- Joins a bought wheel to a driven axle.
- Datum: outer face of the outer axle bearing, a 25 × 52 whose inner ring is 33.6 across. Outward is positive.
- Axle: 22 seat, 31 long from the datum, with a 6 × 6 key 25 long and an M10 thread in its end. The end screw's head is 16 across and presses on the hub through a washer 32 across and 6 thick.
- Round the bearing: a circlip whose lugs reach in to 42.4 across, and a fixed housing 66 across that ends at 5.
- Wheel: seats at 28; centre bore 34, disc 10 thick, five M6 bolts on a 46 circle, 25 long.
- Torque 90 N m peak; 670 N sideways at a tyre radius of 120.
- The wheel is changed in the depot.
- Yearly need: 240.

The hub has to pass inside the circlip, press on the bearing's inner ring alone, and then widen for the wheel.

So a 38 neck clears the circlip's lugs by 2.2. Its end tapers to 32, less than the inner ring's 33.6. From 7 outward, 2 clear of the housing, it widens to a 62 flange.

The flange is 21 thick and tapped right through, so each bolt gets 15 mm of thread in steel that stands repeated wheel changes. A 33.9 spigot centres the wheel. The keyway points between two bolts.

The taper has a price: only 1.9 of steel is left over the keyway at the neck's end, and 4.9 from 2 mm further on.

At 32 the hub is 1 longer than the axle's seat, so the end screw really clamps it. It is turned from C45, broached for the key, drilled and blackened.

The model, in build123d:

```python
"""Hub."""

import math
from collections import namedtuple
from build123d import *

SPOKES = 5
WHEEL_PCD = 46
AXLE_OUT_D = 22
HUB_D, HUB_NECK, HUB_NECK_L, HUB_FACE, HUB_PILOT, HUB_L = 62, 38, 7, 28, 34, 32
HUB_LAND, HUB_CONE_L = 32, 2  # the neck's end, which bears on the inner ring alone
OUT_KEY = (6, 6, 25, 3.5)
KEYWAY_DEEP = 2.8  # in the hub, for a DIN 6885 key of 6 x 6
PITCH = {2.5: 0.45, 3: 0.5, 4: 0.7, 5: 0.8, 6: 1, 8: 1.25, 10: 1.5}
TAP_DRILL = {2.5: 2.05, 3: 2.5, 4: 3.3, 5: 4.2, 6: 5, 8: 6.8, 10: 8.5}
DOWN = (0, 0, -1)
HANG = (Align.CENTER, Align.CENTER, Align.MAX)


def outline(points, plane=Plane.XY):
    """A face through (u, v) points. A third number rounds that corner, or chamfers it if negative."""
    if sum(a[0] * b[1] - a[1] * b[0] for a, b in zip(points, points[1:] + points[:1])) < 0:
        points = points[::-1]
    with BuildSketch(plane) as sketch:
        with BuildLine():
            Polyline([p[:2] for p in points], close=True)
        make_face()
        for u, v, *size in points:
            if size and size[0]:
                corner = sketch.vertices().sort_by_distance((u, v, 0))[0]
                fillet(corner, size[0]) if size[0] > 0 else chamfer(corner, -size[0])
    return sketch.sketch


def profile(points):
    """Half section of a round piece through (diameter, z) points."""
    return outline([(d / 2, *rest) for d, *rest in points], Plane.XZ)


def polar(r, angle, z=0):
    return (r * math.cos(math.radians(angle)), r * math.sin(math.radians(angle)), z)


def circle_of(pcd, count, z=0, start=0):
    return [polar(pcd / 2, start + 360 * k / count, z) for k in range(count)]


Bore = namedtuple("Bore", "at along d depth thread pilot sink reamed fine", defaults=(False, 0, 0, False, 0))


def tapped(places, along, size, depth, blind=False):
    return [Bore(at, along, size, depth, True, blind * (depth + 3 * PITCH[size])) for at in places]


def mouth(hole, back=0):
    """The place of a screw in a hole: z points out of it."""
    return Plane(Vector(hole.at) - Vector(hole.along) * back, z_dir=-Vector(hole.along)).location


def drill(holes):
    """Cuts holes in the part that is being built."""
    for kind in dict.fromkeys(h[2:] for h in holes):
        d, depth, thread, pilot, sink, *_ = kind
        with Locations(*[mouth(h) for h in holes if h[2:] == kind]):
            Cylinder(d / 2, depth, align=HANG, mode=Mode.SUBTRACT)
            if thread and pilot:
                Cylinder(TAP_DRILL[d] / 2, pilot, align=HANG, mode=Mode.SUBTRACT)
            if sink:
                Cone(d / 2, sink / 2, (sink - d) / 2, align=HANG, mode=Mode.SUBTRACT)


HUB_PROFILE = [(AXLE_OUT_D, 0, -0.5), (HUB_LAND, 0), (HUB_NECK, HUB_CONE_L), (HUB_NECK, HUB_NECK_L, 0.5), (HUB_D, HUB_NECK_L, -1), (HUB_D, HUB_FACE, -1),
               (HUB_PILOT - 0.1, HUB_FACE), (HUB_PILOT - 0.1, HUB_L, -0.8), (AXLE_OUT_D, HUB_L, -0.5)]
HUB_HOLES = tapped(circle_of(WHEEL_PCD, SPOKES, HUB_FACE, 180), DOWN, 6, HUB_FACE - HUB_NECK_L)
HUB_KEYWAY = AXLE_OUT_D / 2 + KEYWAY_DEEP

with BuildPart() as hub:
    revolve(profile(HUB_PROFILE), Axis.Z)
    Box(HUB_KEYWAY, OUT_KEY[0], HUB_L, align=(Align.MIN, Align.CENTER, Align.MIN), mode=Mode.SUBTRACT)
    drill(HUB_HOLES)

result = hub.part
```
